A 14 mm signal cable is clamped at four places along a robot arm that swings at 180°/s, and must neither slip nor be crushed there. Each place has a flat land, at least 23 mm along the cable and 56 mm across it, with rounded corners and two M5 threads, 36 mm apart, on either side of the cable; the narrowest lands end in half-rounds about the threads. Design the clamping piece; two face each other at each place, which makes 3,200 a year. It sits outside the arm, among spatter.

If the lower and upper halves are alike, one piece does for all eight jaws in a robot, and none can be fitted the wrong way up.

Each jaw is 48 mm wide, 22 mm long and 9.5 mm high, which fits the land; only over the half-round ends do its corners stand out, by about 1 mm, which does no harm. Its half-round bed is cut to 13.5 mm diameter. When the jaws meet face to face, the 14 mm cable is squeezed by 0.5 mm: enough to grip, and the closed faces stop the screws from crushing it further. Above the bed 2.75 mm of metal remains.

Two 5.5 mm holes, 36 mm apart, let the screws pass through both jaws into the arm. The four outer edges that run along the cable are rounded to 1.5 mm.

Both ends of the bed are rounded to 1 mm. The cable flexes there with every swing, and sharp ends would cut into its sheath. Between the rounded ends 20 mm of the bed grips in full; at the end faces, 1.75 mm of metal remains above it.

6061-T6 resists spatter better than plastic. But for the bed's rounded ends, the profile is the same along its whole length, so it is milled from flat bar standing on end, then turned over to round the bed's other end, cross drilled and powder coated.

The model, in CadQuery:

```python
"""Cable saddle."""

import cadquery as cq

CLEAR = {3: 3.4, 4: 4.5, 5: 5.5, 6: 6.6, 8: 9, 10: 11, 16: 18}  # ISO 273 medium, but for M16, which has 17.5 there

SIGNAL_TRUNK = 14
bed = SIGNAL_TRUNK - 0.5
pitch = 36
screw = 5
width = 48
length = 22
height = 9.5
edge = 1.5
mouth = 1  # radius of the bed's ends

jaw = (
    cq.Workplane("XY")
    .box(width, height, length, centered=(True, False, True))
    .edges("|Z")
    .fillet(edge)
)
jaw = jaw.cut(cq.Workplane("XY").circle(bed / 2).extrude(length / 2, both=True))
jaw = (
    jaw.edges("%CIRCLE")
    .edges(cq.selectors.RadiusNthSelector(-1))
    .fillet(mouth)  # the cable flexes over these ends
)

jaw_holes = (
    cq.Workplane("XZ", origin=(0, height, 0))
    .pushPoints([(pitch / 2, 0), (-pitch / 2, 0)])
    .circle(CLEAR[screw] / 2)
    .extrude(height)
)

result = jaw.cut(jaw_holes)
```
